Main frame of a 50 g camera quadcopter, 60,000 a year. Datum: x forward, y left, z up from the floor; four arms on the diagonals, r outward. In mm:
- Motors 7 x 20: r 61.5, rear ends z 40.5, each lifting 0.23 N
- Cover: seam z 45.5, shared X outline, waist 18.5 from the middle, arms 10 wide; screws 1.4 x 5 at r 29, heads z 48
- Guard screws 1.4 x 8: r 55.6, tips z 44.9, clamping the cover's pad at z 49.9
- Circuit board 30 x 30: underside z 38.6, screws (0, -10.2), (0, 8.2)
- Battery tray: flat z 32.8, screws from above (-12, ±12.2), (7, ±12.2)
- Camera socket 6.8 x 3.2 at (0, -13.8)
- Battery plug 6.8 x 3.1 at x 0, leaving leftward under the board
- Lights 16.6 x 5.2: r 42.5, z 38.9, rising outward 12°
- Feet: r 65.7, soles z 0

Every gram counts and the flight loads are small, so this is one polypropylene moulding with a 0.72 mm skin, which also bends in a crash. Each motor stands in a round cup that flows into its arm with a 4 mm radius. Four slim ribs in the cup grip the can by 0.045 mm a side; ribs give a little where a full bore would be too tight or too loose. A shoulder at z 40.5 sets the height and leaves room below for the leads.

The leg runs down the outside of the cup and goes on alone to z 2.2, inside the foot. Posts rise from the skin for the guard screws and the board, with an extra rest toward each board corner. Two ears in each arm stand 1.5 mm above the seam and locate the cover. The light seats are tapered, so a lens wedges in from above. Posts have 0.6° of draft, and the plug's window is open below, so it needs no slide.

CAD program (FreeCAD, mm):

```python
"""Lower shell."""

import math

import FreeCAD as App
import Part
from FreeCAD import Vector

ARMS = (45, 135, 225, 315)  # front left, rear left, rear right, front right
REACH = 61.5  # middle to motor axis
SEAM = 45.5  # where the two shells meet
WALL, SKIN = 0.8, 0.72  # of the bosses, and of the two shells
BELLY_Z = 32.8  # flat on which the battery tray lies
DRAFT = math.tan(math.radians(0.6))
RIM = [(13.1, 13.1, 0), (16, 10.7, 1), (20, 8.8, 4.8), (25, 7.3, 13.5), (30, 6.4, 23.5), (36, 5.6, 33.5), (43, 5, 42.5),
       (49, 4.9, 49), (54, 5.7, 54), (58, 6.8, 57.5), (62, 7.3, 60), (66.3, 5.6, 61.6), (68.9, 0, 62.4)]
BELLY = dict(high=(15, 14.8, 13.5, 10.8, 7.9, 6, 10.5, 11), broad=(0.8, 0.8, 0.75, 0.68, 0.62, 0.6, 0.5, 0.5),
             full=(0.7, 0.7, 0.7, 0.65, 0.62, 0.6, 0.55, 0.55), lean=(4, 4, 4, 4, 4, 5, 19, 23))
VENT_W = 0.9
BELLY_VENTS, BELLY_VENT_Y = (5.7, 7.5, 9.3), (14.9, 17)
CUP = [(4.2, 22), (4.3, 27), (4.6, 33), (5.1, 38), (5.6, 42), (6, 44.6)]  # radius and height of a motor cup
CUP_Z, CUP_BLEND = 19.3, 4  # its bottom, and the radius with which it flows into the arm
LEG = [(2.2, 4.2, 0.8, 1.2), (9, 4.2, 1, 1.6), (19, 4, 1.4, 2), (32, 3.7, 1.9, 2.4), (44, 3.3, 2.8, 3.1)]  # z, x from the motor, half sizes
SEAT_Z, SEAT_T = 51.4, 1.5  # pad of the upper shell under each guard
RIB_T, RIB_TOP, RIB_GRIP = 0.7, 49.1, 0.045  # four ribs grip each motor
EAR_X, EAR_Y = 23, (5.5, 6.9)  # ears that locate the upper shell
SHELL_SCREW_X = 29
SHELL_SCREW_Z = 48
GUARD_SCREW_X = -5.9  # from the motor axis
PILOT_D, CLEAR_D, BOSS_D, WELL_D, WELL_FLOOR = 1.1, 1.6, 2.9, 3, 1
LONG_SCREW = 8
PILOT_DEPTH = 4.8
MOTOR_D, MOTOR_L, MOTOR_Z = 7, 20, 60.5
LUG_H = 1.5
LENS_X, LENS_Z, LENS_SLOPE = 42.5, 38.9, 12
LENS_L = 16.6
LENS_W = 5.2
LENS_RIM = 1.3
LENS_CONE = 0.15
BOARD_Z = 38.6
BOARD_SCREWS, BOARD_REST_X = [(0, -10.2), (0, 8.2)], 13.2  # x and y of the board's screws, and how far out along each arm a rest stands
SOCKET_Y = -13.8
SOCKET_SIZE = (6.8, 3.2, 4.7)
POWER_Y = 15.8
POWER_SIZE = (6, 5.5, 3.1)
POWER_SILL_Y = 14.2
STRAPS = (-12, 7)
TRAY_SCREW_Y = 12.2
ORIGIN, X, Y, Z = Vector(0, 0, 0), Vector(1, 0, 0), Vector(0, 1, 0), Vector(0, 0, 1)


def on_arms(shapes):
    """A copy of each shape on each arm."""
    turns = [App.Placement(ORIGIN, App.Rotation(Z, a)).toMatrix() for a in ARMS]
    return [shape.transformed(turn, True) for shape in shapes for turn in turns]


def block(x0, x1, y0, y1, z0, z1):
    return Part.makeBox(abs(x1 - x0), abs(y1 - y0), abs(z1 - z0), Vector(min(x0, x1), min(y0, y1), min(z0, z1)))


def rectangle(x0, x1, y0, y1, z, r):
    """A level rectangle, with round corners if r is given."""
    if not r:
        return Part.makePolygon([Vector(x0, y0, z), Vector(x1, y0, z), Vector(x1, y1, z), Vector(x0, y1, z), Vector(x0, y0, z)])
    s = r * (1 - math.sqrt(0.5))
    ends = [Vector(x, y, z) for x, y in ((x0 + r, y0), (x1 - r, y0), (x1, y0 + r), (x1, y1 - r),
                                         (x1 - r, y1), (x0 + r, y1), (x0, y1 - r), (x0, y0 + r))]
    middles = [Vector(x, y, z) for x, y in ((x1 - s, y0 + s), (x1 - s, y1 - s), (x0 + s, y1 - s), (x0 + s, y0 + s))]
    edges = []
    for i, middle in enumerate(middles):
        edges.append(Part.LineSegment(ends[2 * i], ends[2 * i + 1]).toShape())
        edges.append(Part.Arc(ends[2 * i + 1], middle, ends[(2 * i + 2) % 8]).toShape())
    return Part.Wire(edges)


def drafted(x0, x1, y0, y1, small, large, r=0.0):
    """A block that has these sizes at the height large, and narrows by the draft toward the height small."""
    less = DRAFT * abs(large - small)
    return Part.makeLoft([rectangle(x0 + less, x1 - less, y0 + less, y1 - less, small, r),
                          rectangle(x0, x1, y0, y1, large, r)], True, True)


def post(x, y, d, tip, root):
    """A drafted post or core pin, d across at its tip."""
    return Part.makeCone(d / 2, d / 2 + DRAFT * abs(root - tip), abs(root - tip), Vector(x, y, tip), Vector(0, 0, root - tip))


def ellipses(rows):
    """A solid through level ellipses: z, x of the centre, half sizes."""
    return Part.makeLoft([Part.Wire([Part.Ellipse(Vector(x, b, z), Vector(x - a, 0, z), Vector(x, 0, z)).toShape()])
                          for z, x, a, b in rows], True, False)


def table(values, x):
    """A smooth curve through values that lie 10 mm apart."""
    k, t = divmod(x / 10, 1)
    a, b, c, d = (values[min(abs(int(k) + i), len(values) - 1)] for i in (-1, 0, 1, 2))
    return b + t * (c - a + t * (2 * a - 5 * b + 4 * c - d + t * (3 * (b - c) + d - a))) / 2


def rim_curve():
    """The cubic spline through RIM, with a set derivative at both ends."""
    points = [Vector(*p) for p in RIM]
    steps = [math.dist(a[:2], b[:2]) for a, b in zip(RIM, RIM[1:])]
    run = [0.0]
    for step in steps:
        run.append(run[-1] + step)
    slopes = [Vector(0.7, -0.7, 0.1)] + [Vector(0, 0, 0) for _ in points[2:]] + [Vector(0, -1, 0.08)]
    for _ in range(80):  # settles on equal curvature at both sides of each point
        for i in range(1, len(points) - 1):
            h, k = steps[i - 1], steps[i]
            pull = (points[i] - points[i - 1]) * (3 * k / h) + (points[i + 1] - points[i]) * (3 * h / k)
            slopes[i] = (pull - slopes[i - 1] * k - slopes[i + 1] * h) * (0.5 / (h + k))
    poles = [points[0]]
    for i, h in enumerate(steps):
        poles += [points[i] + slopes[i] * (h / 3), points[i + 1] - slopes[i + 1] * (h / 3)]
    poles.append(points[-1])
    curve = Part.BSplineCurve()
    curve.buildFromPolesMultsKnots(poles, [4] + [2] * (len(points) - 2) + [4], run, False, 3)
    return curve


def x_body(wall):
    """The X below the seam: one flank lofted from ridge to rim, mirrored and turned. With wall: the room in it."""
    rim = rim_curve()
    first, last, length = rim.FirstParameter, rim.LastParameter, rim.length()
    places = [first]
    for k in range(1, 40):
        along = k / 40 - 0.1 * math.sin(k * math.pi / 20)
        places.append(rim.parameterAtDistance(along * length, first))
    places.append(last)
    sections = []
    for place in places:
        point, way = rim.getD1(place)
        x, y, start = point.x, point.y, point.z
        inward = Vector(way.y, -way.x, 0)
        inward.normalize()
        broad, full, lean = table(BELLY["broad"], x), table(BELLY["full"], x), math.tan(math.radians(table(BELLY["lean"], x)))
        fall = table(BELLY["high"], start + 0.5) - table(BELLY["high"], abs(start - 0.5))
        high = table(BELLY["high"], start) - wall * math.hypot(1, fall)
        ridge = Vector(start, 0, SEAM - high)
        edge = Vector(x, y, SEAM) + inward * (wall * math.hypot(1, lean))
        out = Vector(edge.x - ridge.x, edge.y, 0) * broad
        flank = (inward * lean - Z) * (high * full)
        curve = Part.BezierCurve()
        curve.setPoles([ridge, ridge + out - Vector(0, 0, fall * out.x), edge + flank, edge])
        sections.append(Part.Wire([curve.toShape()]))
    flank = Part.makeLoft(sections, False, False).Faces[0]
    faces = on_arms([flank, flank.mirror(ORIGIN, Y)])
    outline = [e for f in faces for e in f.Edges if abs(e.CenterOfMass.z - SEAM) < 1e-4]
    skin = Part.Compound(faces + [Part.Face(Part.Wire(Part.sortEdges(outline)[0]))])
    skin.sewShape()
    body = Part.makeSolid(skin.Shells[0])
    if body.Volume < 0:
        body.reverse()
    return body


def cup(wall):
    """A motor cup on its arm. With wall: the room in it."""
    side = [Vector(r - wall, 0, z) for r, z in CUP]
    side[-1].z += wall / 2
    floor, flat = CUP_Z + wall, 1.6
    start = Vector(flat, 0, floor)
    # the arc leaves the floor level and ends at the foot of the side
    dx, dz = side[0].x - flat, side[0].z - floor
    radius, turn = (dx ** 2 + dz ** 2) / (2 * dz), math.atan2(dz, dx)
    middle = start + Vector(radius * math.sin(turn), 0, radius * (1 - math.cos(turn)))
    spline = Part.BSplineCurve()
    spline.interpolate(side)
    lines = Part.makePolygon([side[-1], Vector(0, 0, side[-1].z), Vector(0, 0, floor), start])
    profile = Part.Wire([*lines.Edges, Part.Arc(start, middle, side[0]).toShape(), spline.toShape()])
    return Part.Face(profile).revolve(ORIGIN, Z, 360).translated(Vector(REACH, 0, 0))


def motor_ribs():
    """Four ribs with a shoulder for the motor's rear rim and a lead-in on top."""
    grip, stop = MOTOR_D / 2 - RIB_GRIP, MOTOR_Z - MOTOR_L
    points = [Vector(r, 0, z) for r, z in (
        (2.75, CUP_Z), (8, CUP_Z), (8, SEAM - 0.4), (5.9, SEAM - 0.4), (5, RIB_TOP), (grip + 0.4, RIB_TOP), (grip, RIB_TOP - 0.7),
        (grip, stop), (3, stop))]
    ring = Part.Face(Part.makePolygon(points + points[:1])).revolve(ORIGIN, Z, 360)
    bar = drafted(-9, 9, -RIB_T / 2 - 0.3, RIB_T / 2 + 0.3, RIB_TOP + 1, CUP_Z - 1)
    cross = bar.rotated(ORIGIN, Z, 45).fuse(bar.rotated(ORIGIN, Z, 135)).removeSplitter()
    return [rib.translated(Vector(REACH, 0, 0)) for rib in ring.common(cross).removeSplitter().Solids]


def ears():
    """Two ribs in an arm, whose tips stand inside the upper shell."""
    (inner, outer), top = EAR_Y, SEAM + 1.5
    points = [Vector(EAR_X - 1, y, z) for y, z in (
        (inner - 0.2, BELLY_Z), (9, BELLY_Z), (9, SEAM - 0.4), (outer, SEAM - 0.4), (outer - 0.5, top), (inner, top))]
    ear = Part.Face(Part.makePolygon(points + points[:1])).extrude(X * 2)
    ear = ear.common(drafted(EAR_X - 0.5, EAR_X + 0.5, -10, 10, top + 1, BELLY_Z - 1)).Solids[0]
    return [ear, ear.mirror(ORIGIN, Y)]


def slanted(shape, stretch=1.0):
    """Stretches a shape along the arm and shears it to the slope of the arm's underside."""
    return shape.transformGeometry(App.Matrix(stretch, 0, 0, 0,
                                              0, 1, 0, 0,
                                              stretch * math.tan(math.radians(LENS_SLOPE)), 0, 1, 0,
                                              0, 0, 0, 1))


def lens_window():
    """The tapered seat of a lens."""
    seat = Part.makeCone(LENS_W / 2 - 2 * LENS_CONE + 0.02, LENS_W / 2 + 1.5 * LENS_CONE + 0.02, 3.5 * LENS_RIM,
                         Vector(0, 0, -2 * LENS_RIM))
    return slanted(seat, LENS_L / LENS_W).translated(Vector(LENS_X, 0, LENS_Z))


def socket_shaft(more, z0, z1):
    """The shaft in the belly for the camera's socket, wider by more."""
    w, d = SOCKET_SIZE[0] / 2 + 0.2 + more, SOCKET_SIZE[1] / 2 + 0.2 + more
    return drafted(-w, w, SOCKET_Y - d, SOCKET_Y + d, z0, z1, 0.3 + more / 2)


TRAY_SCREWS = [(x, s * TRAY_SCREW_Y) for x in STRAPS for s in (-1, 1)]


def belly_vents():
    return [block(i * x - VENT_W / 2, i * x + VENT_W / 2, j * BELLY_VENT_Y[0], j * BELLY_VENT_Y[1], BELLY_Z - 1, SEAM - 4)
            for x in BELLY_VENTS for i in (-1, 1) for j in (-1, 1)]


def power_window():
    """The way through the left waist for the battery plug, open below."""
    half = POWER_SIZE[0] / 2 + 0.5
    return drafted(-half, half, POWER_SILL_Y, POWER_Y + 5, BOARD_Z + 0.4, BELLY_Z - 1, 0.5)


def lower_hollow(wall):
    """The X below the seam with its cups and the socket's shaft, less a wall."""
    hollow = x_body(wall).fuse(on_arms([cup(wall)]))
    # only the edges between cups and arms lie wholly between these heights
    blends = [e for e in hollow.Edges if all(BELLY_Z < v.Z < SEAM - 3 for v in e.Vertexes)]
    hollow = hollow.makeFillet(CUP_BLEND + wall, blends)
    hollow = hollow.cut(block(-30, 30, -30, 30, CUP_Z, BELLY_Z + wall))
    hollow = hollow.fuse(socket_shaft(WALL - wall, BELLY_Z + wall, SEAM - 3 + wall)).removeSplitter()
    wells = [post(x, y, WELL_D + 2 * (WALL - wall), BELLY_Z + wall, BELLY_Z + 5 + wall) for x, y in TRAY_SCREWS]
    return hollow.fuse(wells).removeSplitter()


arm_fittings = [*motor_ribs(), *ears(), post(REACH + GUARD_SCREW_X, 0, BOSS_D - 0.1, SEAT_Z - SEAT_T, BELLY_Z),
                post(SHELL_SCREW_X, 0, WELL_D + 2 * WALL, SHELL_SCREW_Z + WELL_FLOOR, BELLY_Z)]

# the room goes on above the seam, so that the fittings stand out of the shell in one piece
room = lower_hollow(SKIN).fuse(block(-70, 70, -70, 70, SEAM, SEAT_Z + 10))
room = room.cut(on_arms([*arm_fittings, post(BOARD_REST_X, 0, 2 * WALL, BOARD_Z, BELLY_Z)]))
room = room.cut([post(x, y, BOSS_D, BOARD_Z, BELLY_Z) for x, y in BOARD_SCREWS])

shell = lower_hollow(0)
shell = shell.fuse(on_arms([ellipses([(z, REACH + x, a, b) for z, x, a, b in LEG])]))
shell = shell.fuse(block(-60, 60, -60, 60, SEAM, SEAT_Z))
shell = shell.cut(room)
shell = shell.cut(on_arms([lens_window(), post(REACH + GUARD_SCREW_X, 0, PILOT_D, SEAT_Z + LUG_H - LONG_SCREW - 0.7, SEAT_Z),
                           post(SHELL_SCREW_X, 0, WELL_D, SHELL_SCREW_Z, BELLY_Z)]))
shell = shell.cut(on_arms([post(SHELL_SCREW_X, 0, CLEAR_D, SHELL_SCREW_Z + 2, SHELL_SCREW_Z - 1)]))
shell = shell.cut([post(x, y, PILOT_D, BOARD_Z - PILOT_DEPTH, BOARD_Z + 1) for x, y in BOARD_SCREWS])
shell = shell.cut([post(x, y, CLEAR_D, BELLY_Z - 1, BOARD_Z) for x, y in TRAY_SCREWS])
shell = shell.cut([socket_shaft(-0.1, BELLY_Z - 1, BELLY_Z + 2), power_window(), *belly_vents()])

result = shell.removeSplitter()
Part.show(result)
```
